A small guide rail is screwed to the front of a PVC wall, and its M3 screws need something better than plastic to pull on. Please design that, for 200 machines a year.

Take x along the rail, in mm; the rail's left end is at x=-106. Its screws stand every 20 from x=-101 to x=199 and reach 7 past the rail's seat. From behind, four more M3 screws on the same line hold sheet covers, at x=-91, -31, 49 and 169. Between the rail's seat and the covers' inner face there are 8, to share with the wall's plastic. The recess may run from the wall's left end, x=-107, to x=189, and reach 6.5 below and 5 above the screw line.

The rail sees a rolling moment of about 1 N m. Salt buffer can reach this place.

A moment of 1 N m on a 9 mm rail acts over half its width, 4.5 mm, so the screws near the load share some 220 N. Spread over three, that is about 75 N each: little for steel, but a steady pull under which threads in PVC creep.

One tapped strip serves all the screws but the rail's last, which lies past the recess. That one still pulls on a thread in the wall's PVC, 7 mm deep, which can creep, so there the need isn't met yet. I ask the wall's designer for a knurled brass M3 insert, 4 mm long in a 4 mm hole, set from behind to 4 mm short of the rail's seat, and a clear 3.4 mm hole through the PVC before it. With that, this screw too engages 3 mm of metal. I saw the strip from drawn flat bar of stainless 316, 8 x 4 mm and 291 mm long. Stainless 303 taps more cleanly, but its sulphur lets it pit where salt buffer stays behind the covers. 316 hardens as it is cut, so its threads need a sharp tap, oil and a steady feed. The bar's faces need no milling.

At 4 mm thick it takes half of the room and leaves 4 mm of PVC clamped between rail and strip. The rail screws then engage 3 mm, one diameter. It carries 19 M3 threads, tapped through in a jig: fifteen for the rail and four for the covers, which fall midway between rail screws.

The model, in CadQuery:

```python
"""Nut strip, of stainless 316 against salt buffer. x is the rail's, y = 0 is the screw line, and z runs from the covers' inner face toward the rail."""

import cadquery as cq

RAIL_PITCH = 20
RAIL_Z = 106
RAIL_LEFT = -106
RAIL_HOLE_X = [RAIL_LEFT + 5 + k * RAIL_PITCH for k in range(17)]
RAIL_SCREW_X = RAIL_HOLE_X[:-1]  # the rail's last hole, at x=219, gets no screw
STRIP_RIGHT, STRIP_WIDE, STRIP_T = 185, 8, 4  # a tapped steel strip behind the wall takes the rail's screws
IDLER_COVER_SCREWS, BELT_COVER_SCREWS = ([(RAIL_HOLE_X[k] + RAIL_PITCH / 2, z) for k in holes for z in (61, RAIL_Z)] for holes in ((0, 3), (7, 13)))
REBATE_SCREWS = IDLER_COVER_SCREWS + BELT_COVER_SCREWS
STRIP_SCREW_X = sorted([x for x in RAIL_SCREW_X if x < STRIP_RIGHT] + [x for x, z in REBATE_SCREWS if z == RAIL_Z])


strip = (
    cq.Workplane("XY", origin=(RAIL_LEFT, 0, 0))
    .box(STRIP_RIGHT - RAIL_LEFT, STRIP_WIDE, STRIP_T, centered=(False, True, False))
    .faces(">Z")
    .workplane(origin=(0, 0, 0))
    .pushPoints([(x, 0) for x in STRIP_SCREW_X])
    .hole(3)
)

result = strip
```
